One arm piece on a breaker's main shaft holds the shaft latched, works an interlock and meets the stops at both ends of the swing. 1,200 a year.

From the shaft's axis, breaker open, seen from the right; angles anticlockwise from straight back:
- Shaft: serrated, 28 mm, module 1, 26 teeth, 25°, one tooth straight back. Sleeves leave a gap of 12.
- Latch roller's stud: pressed, 11.04 mm, 40 out at 98°. It holds 1,010 N; landing gives an estimated 3 kN.
- Interlock pin: pressed, 6 mm, 32 out at 135°.
- Open stop: a damper's flat head, 26 across, centred 49.8 behind, its top 27.1 below. It absorbs up to 34 J in 8 mm.
- Closed stop, after 56° anticlockwise: a flat underside 40.2 above, from 38 to 54 behind.
- Life: 10,000 operations.

Three jobs lie in one 12 mm gap, so one plate does them all. Two limbs grow from a 42 mm hub: one holds stud and pin, the other ends in a nose for the stops.

The nose, radius 9, has its centre 53 out at 20° below straight back. Being round, it meets both stops squarely, if nothing else of the limb lands before it. Before its stroke the damper's head stands 8 mm higher, and the piece is still 9° short of open. A plain underside, tangent to hub and nose, would rise toward the hub at only 7° to the level, breaker open. It would strike the head's front edge, 13 mm off the rod's axis, while the nose was still 0.8 mm above it. So the underside rises from the nose toward the hub at 12°, and runs into the hub with an 8 mm hollow. As the nose lands, 12° - 9° = 3° are left, and the underside clears the edge by 0.8 mm. The damper takes 34 J / 8 mm = 4.3 kN on average. That bends the limb's 30 mm root with 4,300 N x 30 mm / 1,800 mm³ = 72 MPa.

The nose strikes at every opening, so the steel is 16MnCr5, case-hardened there; the serration stays soft and tough. The piece is milled from flat bar and broached. After the quench the faces are ground and the seats honed.

The seats are 11 and 5.97, with at least 4.5 mm of steel round them. The hollow corner between the limbs has an 8 mm radius, which spreads the stress.

The model, in CadQuery:

```python
"""Latch sector. Carries the hold roller and the pin that drives the interlock horn; its nose swings between the damper and the stop lug."""

import math
import cadquery as cq

ORIGIN = cq.Vector(0, 0)


def polar(radius, angle):
    return cq.Vector(radius * math.cos(math.radians(angle)), radius * math.sin(math.radians(angle)))


def heading(way):
    return math.degrees(math.atan2(way.y, way.x))


PLAY = 0.05  # goes on to the serrated hole's outer radius, to clear the tips of the shaft's teeth
SNUG = 0.03  # comes off the hole into which the interlock pin is pressed
SPLINE_MODULE = 1
SPLINE_TEETH = 26
SPLINE_ANGLE = 25
SPLINE_D = 28
SPLINE_BORE = 24
NOSE = polar(53, -20)
NOSE_R = 9
UNDERSIDE_SLOPE = 12  # rises from the nose toward the hub, breaker open, so that the nose meets the damper first
UNDERSIDE_LONG = 36  # from the nose to the hollow at the hub
HUB_R = 21
STUD_R = 10
HOLLOW_R = 8
CAM_T = 12
STOP_D = 6
STUD_SEAT = 11
HORN_PIN = polar(32, 135)


def outline(*corners):
    """A closed wire of tangents round circles (centre, radius), anticlockwise; a negative radius is a hollow corner."""
    pairs = list(zip(corners, corners[1:] + corners[:1]))
    normals = [heading(b - a) - math.degrees(math.acos((ra - rb) / (b - a).Length)) for (a, ra), (b, rb) in pairs]
    path = cq.Workplane("XY")
    for k, (a, ra) in enumerate(corners):
        start, end = normals[k - 1], normals[k]
        half = (end - start) % 360 / 2 if ra > 0 else -((start - end) % 360) / 2
        p = a + polar(ra, start)
        path = path.lineTo(p.x, p.y) if k else path.moveTo(p.x, p.y)
        path = path.threePointArc(a + polar(ra, start + half), a + polar(ra, end))
    return path.close()


def toothed(module, teeth, pressure, root, tip):
    """The section of involute teeth between two radii, with a tooth on +x."""
    pitch_r, pressure, step = module * teeth / 2, math.radians(pressure), 360 / teeth

    def flank(r, middle, side):
        roll = math.acos(min(pitch_r * math.cos(pressure) / r, 1))
        half = math.pi * module / 2 / (2 * pitch_r) + math.tan(pressure) - pressure - math.tan(roll) + roll
        return polar(r, middle + side * math.degrees(half))

    path = cq.Workplane("XY")
    for k in range(teeth):
        middle = k * step
        rising = [flank(r, middle, -1) for r in (root, pitch_r, tip)]
        falling = [flank(r, middle, 1) for r in (tip, pitch_r, root)]
        path = path.lineTo(rising[0].x, rising[0].y) if k else path.moveTo(rising[0].x, rising[0].y)
        path = path.threePointArc(rising[1], rising[2])
        path = path.lineTo(falling[0].x, falling[0].y).threePointArc(falling[1], falling[2])
    return path.close()


STOP_SEAT = STOP_D - SNUG

stud = polar(40, 98)

# The hollow between the nose and the stud is rounded for the cutter; its centre lies HOLLOW_R outside both flanks.
nose_normal = heading(NOSE) + math.degrees(math.acos((HUB_R - NOSE_R) / NOSE.Length))
stud_normal = heading(stud) - math.degrees(math.acos((HUB_R - STUD_R) / stud.Length))
hollow = polar(
    (HUB_R + HOLLOW_R) / math.cos(math.radians(nose_normal - stud_normal) / 2),
    (nose_normal + stud_normal) / 2,
)

# Another hollow leads the nose's underside into the hub.
under_hollow = NOSE + polar(NOSE_R + HOLLOW_R, -90 - UNDERSIDE_SLOPE) - polar(UNDERSIDE_LONG, -UNDERSIDE_SLOPE)

spline_hole = toothed(
    SPLINE_MODULE, SPLINE_TEETH, SPLINE_ANGLE, SPLINE_BORE / 2, SPLINE_D / 2 + PLAY
).extrude(CAM_T)

result = (
    outline((ORIGIN, HUB_R), (under_hollow, -HOLLOW_R), (NOSE, NOSE_R), (hollow, -HOLLOW_R), (stud, STUD_R), (HORN_PIN, 8))
    .pushPoints([(stud.x, stud.y)])
    .circle(STUD_SEAT / 2)
    .pushPoints([(HORN_PIN.x, HORN_PIN.y)])
    .circle(STOP_SEAT / 2)
    .extrude(CAM_T)
    .cut(spline_hole)
)
```
